In a driverless fork truck, a 25 mm drive plate carries the steered wheel. Its rear lies on two props welded to the truck's base. Its front rests on two ledges, and you are designing these. Each ledge stands against the inner face of an upright steel wall, 6 mm thick. Take the plate's underside and the wall's bolt line as datum. The wall has two 11 mm holes on that line, 15 and 63 mm below the plate. The plate has an 11 mm hole for an M10 screw, 21 mm along the wall from the line and 12.5 mm off its face. The wall is flat to 38 mm from the line on that side and to 11.7 mm on the other, where it bends toward the ledge.

The wheel pushes the plate upward, with up to 4 kN at each ledge when the truck pulls away. The turning drive unit passes 37 mm from the wall's face. The plate carries a precision bearing and must not be bent when it is screwed down. We need 200 a year, for dry indoor use.

The plate must stay flat, so the ledge has to adapt to it and can't be welded. I make it a loose block that is drawn up against the plate and then tightened. The 11 mm wall holes leave an M10 bolt 1 mm of play for that.

A length of S235 flat bar, 45 × 25, sawn to 77 mm, needs only drilling and tapping. Its 25 mm thickness puts the top thread on the bar's centre line and leaves 12 mm to the drive unit. Two M10 threads go right through for the wall bolts. The top thread is blind, 18 mm deep. It sits 21 mm to the side, so it passes the upper bolt with 11 mm of steel between them.

If the clamped joint ever slipped, each wall bolt would take 2,000 N of the 4,000 N upward. The plate's screw pulls 21 mm to the side of them, and these 84 N m over their 48 mm pitch add 1,750 N sideways on each. Together that is 2,660 N on a bolt core of 52 mm², or 51 MPa in shear, which is still little for an M10 bolt.

The part in CadQuery (millimetres):

```python
"""Drive ledge. Bolted up last, against the drive plate as it lies on the props, so that the plate stays flat.

z = 255 is the plate's underside, x = 0 the wall's bolt line and y = 0 the middle of the ledge's thickness.
"""

import math
import cadquery as cq

LEDGE_BOLT_Z = (192, 240)
LEDGE_SPAN, LEDGE_T, LEDGE_LOW, LEDGE_SCREW = (-11, 34), 25, 178, 21  # span and screw are measured along the wall from the bolt line
DRIVE_PLATE_Z = 255
PITCH = {3: 0.5, 4: 0.7, 5: 0.8, 6: 1, 8: 1.25, 10: 1.5, 12: 1.75, 16: 2}


def tan(degrees):
    return math.tan(math.radians(degrees))


def tapped(size, depth, place):
    """A blind thread, drilled three pitches deeper."""
    core, deep = round(size - PITCH[size] + 0.01, 1) / 2, depth + 3 * PITCH[size]
    return (
        cq.Workplane("XZ", origin=place)
        .polyline([(0, 0), (size / 2, 0), (size / 2, -depth), (core, -depth), (core, -deep), (0, -deep - core / tan(59))])
        .close()
        .revolve(360, (0, 0), (0, 1))
    )


ledge = (
    cq.Workplane("XY", origin=(LEDGE_SPAN[0], -LEDGE_T / 2, LEDGE_LOW))
    .box(LEDGE_SPAN[1] - LEDGE_SPAN[0], LEDGE_T, DRIVE_PLATE_Z - LEDGE_LOW, centered=False)
    .copyWorkplane(cq.Workplane("XZ", origin=(0, -LEDGE_T / 2, 0)))
    .pushPoints([(0, z) for z in LEDGE_BOLT_Z])
    .hole(10, LEDGE_T)
    .cut(tapped(10, 18, (LEDGE_SCREW, 0, DRIVE_PLATE_Z)))
)

result = ledge
```
